Design the piece that roots a guide column in the derrick's frame. Heights are from the floor.

The frame has two decks, at 70 to 130 and 590 to 650, each bored 240 in line. Between them stand two cheeks, 250 apart, and a 90 mm pin passes through both at height 460, along x. The column is a tube, 272.7 outside and 223 inside, whose lower end stands at 710 and is welded on.

The drill's torque pushes the column along y with 117 kN, up to 2.5 m above the upper deck; count on no help from the roof. A roof jack presses down on it with up to 390 kN. Two per rig, 24 a year.

The bending moment, 117 kN x 2.5 m, is best taken as a couple between the decks, so the foot runs through both. Its shank is 239.85 across and 580 long. At the upper deck, with a bore of 130, it has 237 MPa (293 kN m / 1.24 million mm3), below the yield of S355. That will do for a short time; for long running the jack must bear on the roof, which lowers it.

Above the deck it steps out to 272. This shoulder sets the height and passes the jack's 390 kN to the deck at about 35 MPa. A spigot of 222, 40 long, centres the column for welding. The weld at 710 bears 285 kN m (117 kN x 2.44 m), which is 259 MPa even in the column's full section of 1.10 million mm3, so it must go through the whole wall of 25. With only a lead-in of 1 there, the weld would be that shallow and would break. The upper edge of the 272 step therefore has a bevel of 45 degrees, 23 deep, which leaves a land of 2 beside the spigot for the first run to melt.

The pin's hole is bored across along x. The column bends toward y, so the hole lies near the neutral axis. The pin only stops the foot from lifting and turning.

It is turned in one piece from hollow bar, 680 long, which already brings most of the bore.

The model, in OpenSCAD:

```openscad
// Column foot. z = 0 is its lower end, 70 above the floor.

$fn = 192;

LEAD_IN = 1;
PLAY = 0.15;
PIN_D = 90;
BEAM_Z = [130, 590];
ROD_PIN_Z = 460;
DECK_T = 60;
DECK_TOP = BEAM_Z[1] + DECK_T;
COLUMN_D = 273;
COLUMN_WALL = 25;
COLUMN_Z = [710, 3985];
COLUMN_SPIGOT = 240;
COLUMN_BORE = COLUMN_D - 2 * COLUMN_WALL;
// [diameter, length] of each step, from the lower end up
COLUMN_FOOT = [
    [COLUMN_SPIGOT - PLAY, DECK_TOP - BEAM_Z[0] + DECK_T],
    [COLUMN_D - 1, COLUMN_Z[0] - DECK_TOP],
    [COLUMN_BORE - 1, 40]
];
COLUMN_FOOT_BORE = 130;
WELD_BEVEL = 23;  // at 45 degrees, so that the column's weld goes through its whole wall

// The half section of the foot, with a lead-in on each edge that stands out.
module foot_section() {
    spigot_r = COLUMN_FOOT[0][0] / 2;
    collar_r = COLUMN_FOOT[1][0] / 2;
    neck_r = COLUMN_FOOT[2][0] / 2;
    bore_r = COLUMN_FOOT_BORE / 2;
    collar_z = COLUMN_FOOT[0][1];
    neck_z = collar_z + COLUMN_FOOT[1][1];  // the edge under the column
    top_z = neck_z + COLUMN_FOOT[2][1];

    polygon([
        // outside
        [spigot_r - LEAD_IN, 0],
        [spigot_r, LEAD_IN],
        [spigot_r, collar_z],
        [collar_r - LEAD_IN, collar_z],
        [collar_r, collar_z + LEAD_IN],
        [collar_r, neck_z - WELD_BEVEL],
        [collar_r - WELD_BEVEL, neck_z],
        [neck_r, neck_z],
        [neck_r, top_z - LEAD_IN],
        [neck_r - LEAD_IN, top_z],
        // bore
        [bore_r + LEAD_IN, top_z],
        [bore_r, top_z - LEAD_IN],
        [bore_r, LEAD_IN],
        [bore_r + LEAD_IN, 0]
    ]);
}

module foot() {
    difference() {
        rotate_extrude() foot_section();
        translate([0, 0, ROD_PIN_Z - BEAM_Z[0] + DECK_T])
            rotate([0, 90, 0])
                cylinder(d = PIN_D, h = COLUMN_D, center = true);
    }
}

foot();
```
